Between the base and the cabinet of a mobile robot is a slot 38 high. Two of these pieces have to close it round a rectangle of 525 x 324, and stiffen the cabinet's steel floor above. The cabinet's weight goes through separate posts, not through this wall. A laser scanner with a cap 56 across stands at each of two opposite corners of the rectangle. Its axis is 6 outside the long face; it is 6 outside the short face at one corner and 75 at the other. It looks along two sides of the wall, over 270°, and nothing may cross its view. A hundred pieces a year are needed, for indoor use.

The closer scanner's cap would cut into a closed corner, so the wall has to stay open there. I split the rectangle into two equal L-shaped pieces. Each has one full corner and ends 24 short of the next corner on both legs. The cap then clears the nearest edge by √(6² + 30²) - 28 = 2.6 mm. One piece turned half round serves as the other.

The legs are 501 and 300 long. The piece is laser-cut from S235, 3.04 thick, and bent once at an inner radius of 3. At 37 high it stops 1 mm above the base, so the posts alone take the weight and weld distortion doesn't make the cabinet rock. Standing on edge under the floor, it works as a rib.

The model, in FreeCAD:

```python
"""Riser half. Two of them close the riser, and leave two of its corners open for the scanners."""

import FreeCAD as App
import Part
from FreeCAD import Vector

SHEET_T = 3.04
RISER_FRONT, RISER_REAR, RISER_W, RISER_Z, RISER_GAP = -297, 228, 324, 178, 24  # inside the scanners' axes: each looks along two sides
TRAY_Z = 215  # underside of the cabinet's floor
BEND_R = 3  # inner radius


def round_corner(shape, corner, radius):
    """Fillet the upright edge that stands on a corner."""
    edges = [e for e in shape.Edges if all(v.Point.distanceToLine(corner, Vector(0, 0, 1)) < 1e-4 for v in e.Vertexes)]
    return shape.makeFillet(radius, edges)


RISER_L = RISER_REAR - RISER_FRONT

outer = Vector(-RISER_L / 2, RISER_W / 2, 0)
inner = outer + Vector(SHEET_T, -SHEET_T, 0)
side_end = RISER_GAP - RISER_W / 2
back_end = RISER_L / 2 - RISER_GAP

profile = Part.makePolygon([
    Vector(outer.x, side_end, 0),
    Vector(inner.x, side_end, 0),
    inner,
    Vector(back_end, inner.y, 0),
    Vector(back_end, outer.y, 0),
    outer,
    Vector(outer.x, side_end, 0),
])
riser = Part.Face(profile).extrude(Vector(0, 0, TRAY_Z - RISER_Z))
riser = round_corner(riser, inner, BEND_R)
riser = round_corner(riser, outer, BEND_R + SHEET_T)

result = riser
Part.show(result)
```
